- Hard face for the left root of a small drone's foam body; a tail boom lies flat against its outer side.
- Datum: root leading edge, on the chord plane. The foam root is 191 mm long and about 23 mm thick.
- Two carbon sleeves pass through: 9 mm across at 28 aft and 3 up; 7 mm at 110 aft and 2 up.
- Two M3 screws from outside clamp the boom, at 13 aft, 3 up and 128 aft, 2 up.
- A flat tongue from the wing, 10 × 2 mm, enters at 90 aft with its underside 4 up. An M3 screw from above holds it 24 mm inboard of the boom's face. It only stops the wing sliding off.
- A servo lead with a 10 mm passage crosses at 58 aft, 5 up.
- The foam leaves room inboard: a pocket 7.9 mm across and 6 deep at the front clamp screw; a hollow from 119 to 139 aft, 2 down to 6 up, at the rear one; and at the tongue a window 14 mm wide, 1.5 down to 8 up, into a bay that opens upward.
- The tail puts 7 N on the boom, 350 aft; the sleeves take most of it.
- 300 a year.

Foam cannot hold a thread or a clamped joint, so the root gets a 2 mm PETG plate, glued on. It prints flat on its outer face, which gives the boom a true seat, with everything else rising from it.

The outline follows the root section, with 0.8 mm added at the crests above and below. Sleeve holes have 0.2 mm for glue. Behind each clamp hole stands a boss 7.5 mm across and 4 mm long for a brass insert. The insert goes in from inboard, so the screw draws it against the plate and cannot pull it out.

The tongue's slot has 0.8 mm of play all round, so that the wing goes on easily. Behind it a ledge 12 mm wide and 5 mm deep reaches 29 mm inboard from the outer face. Its top ramps up by 0.8 mm, which lifts the tongue to its proper height before the screw pins it. Three windows pierce the plate between and behind the holes.

The part in build123d (millimetres):

```python
"""Left body rib.

It lies on its outer face, z = 0, and rises inboard along z. x points forward from the root's leading edge, and y up, with the chord plane at y = 43.
In the constants X runs outboard from the aircraft's middle, Y forward and Z up, so their Y and Z are the part's x and y.
"""

from functools import cache
from math import cos, pi, sqrt
from build123d import *

CHORD_Z = 43  # the chord plane, where the foam moulds part
BODY_X = 137
BODY_RIB_T = 2
BOOM_X = BODY_X + BODY_RIB_T  # a boom's inner face
TRAILING_EDGE = ((BODY_X, -191), (112, -184), (95, -181), (76, -180), (62, -184), (48, -194))
LEAD_Y = -58
LEAD_Z = 48
LEAD_D = 10
TONGUE_Y, TONGUE_Z, TONGUE_W, TONGUE_T, TONGUE_PLAY, LEDGE_T, RETAINER_X = -90, 47, 10, 2, 0.8, 5, 115  # wing retainer
CLAMPS_Y, CLAMP_BOSS_D, CLAMP_BOSS_L = (-13, -128), 7.5, 4  # beside each joiner a screw clamps the boom to the body's rib
RIB_WINDOWS = ((-43, 47.5, 14, 13), (-73, 47.5, 13, 12), (-150, 44.5, 22, 6))  # y, z, length, height
ROOT_CREST = (16, 7)
EDGE = 2.5  # half the section's thickness at its rear end
JOINERS = ((-28, 46, 8, 9, 130), (-110, 45, 6, 7, 60))  # y, z, tube, sleeve, depth in the wing
GLUE_GAP = 0.2
M3_CLEAR = 3.4
INSERT_HOLE = 4
UP = (Align.CENTER, Align.CENTER, Align.MIN)
CLAMPS = [(y, joiner[1]) for y, joiner in zip(CLAMPS_Y, JOINERS)]


def aerofoil(s, crest):
    """Height of the section over the chord plane, at the share s of its chord."""
    s = min(max(s, 0), 1)
    return sqrt(s) * (EDGE + (crest - 0.52 * EDGE) * (1 - s) ** 1.35 / 0.34)


def outline(points, radius=0, inside=0):
    """A polygon, with its outer corners rounded by radius and its inner ones by inside."""
    points = list(points)
    if sum(a[0] * b[1] - a[1] * b[0] for a, b in zip(points, points[1:] + points[:1])) < 0:
        points.reverse()
    with BuildSketch() as sketch:
        Polygon(*points, align=None)
        for a, b, c in zip(points[-1:] + points, points, points[1:] + points[:1]):
            turn = (b[0] - a[0]) * (c[1] - b[1]) - (b[1] - a[1]) * (c[0] - b[0])
            r = radius if turn > 0 else inside
            if r and abs(turn) > 1e-6:
                fillet(sketch.vertices().sort_by_distance((*b, 0))[0], r)
    return sketch.sketch


def rod(a, b, d):
    return Solid.make_cylinder(d / 2, (Vector(b) - Vector(a)).length, Plane(a, z_dir=Vector(b) - Vector(a)))


def rectangle(x, y, radius):
    return outline(((x[0], y[0]), (x[1], y[0]), (x[1], y[1]), (x[0], y[1])), radius)


def rib_outline(lead, trail, grow):
    """The root section between two stations, as a sketch in y and z."""
    shares = [(1 - cos(pi * k / 24)) for k in range(13)]
    points = [(lead + grow - s * (lead + grow - trail), CHORD_Z + face * aerofoil(s, crest + grow)) for face, crest, run in ((1, ROOT_CREST[0], shares[::-1]), (-1, ROOT_CREST[1], shares[1:])) for s in run]
    with BuildSketch() as sketch:
        with BuildLine():
            for k in range(1, len(points) - 2, 2):
                ThreePointArc(*points[k:k + 3])
            Polyline(points[-2], points[-1], points[0], points[1])
        make_face()
    return sketch.sketch


def rib_sketch(lead, trail):
    """The plate's outline, with the holes for sleeves and lead and the windows."""
    with BuildSketch() as sketch:
        add(rib_outline(lead, trail, 0.8))
        for y, z, _, sleeve, _ in JOINERS:
            with Locations((y, z)):
                Circle((sleeve + GLUE_GAP) / 2, mode=Mode.SUBTRACT)
        with Locations((LEAD_Y, LEAD_Z)):
            Circle(LEAD_D / 2, mode=Mode.SUBTRACT)
        for y, z, length, height in RIB_WINDOWS:
            with Locations((y, z)):
                SlotOverall(length, height, mode=Mode.SUBTRACT)
    return sketch.sketch


def tongue_slot(play):
    return Pos(TONGUE_Y, TONGUE_Z + TONGUE_T / 2) * rectangle((-TONGUE_W / 2 - play, TONGUE_W / 2 + play), (-TONGUE_T / 2 - play, TONGUE_T / 2 + play), 0)


@cache
def make_left_body_rib():
    reach, low = BOOM_X - RETAINER_X, TONGUE_Z - LEDGE_T
    with BuildPart() as rib:
        extrude(rib_sketch(1, TRAILING_EDGE[0][1] - 1), amount=BODY_RIB_T)
        ledge = outline(((low, 0), (TONGUE_Z - TONGUE_PLAY, 0), (TONGUE_Z - TONGUE_PLAY, BODY_RIB_T), (TONGUE_Z, reach - 6), (TONGUE_Z, reach + 5), (low, reach + 5)))
        extrude(Plane.YZ.offset(TONGUE_Y) * ledge, amount=TONGUE_W / 2 + 1, both=True)  # the wing's tongue rides up its ramp, and is screwed to it
        extrude(tongue_slot(TONGUE_PLAY), amount=BODY_RIB_T, mode=Mode.SUBTRACT)
        add(rod((TONGUE_Y, TONGUE_Z + 1, reach), (TONGUE_Y, low - 1, reach), INSERT_HOLE), mode=Mode.SUBTRACT)
        with Locations(*[(*at, BODY_RIB_T) for at in CLAMPS]):  # the clamp screws draw their inserts against the rib
            Cylinder(CLAMP_BOSS_D / 2, CLAMP_BOSS_L, align=UP)
            Cylinder(INSERT_HOLE / 2, CLAMP_BOSS_L, align=UP, mode=Mode.SUBTRACT)
            Hole(M3_CLEAR / 2)
    return rib.part


result = make_left_body_rib()
```
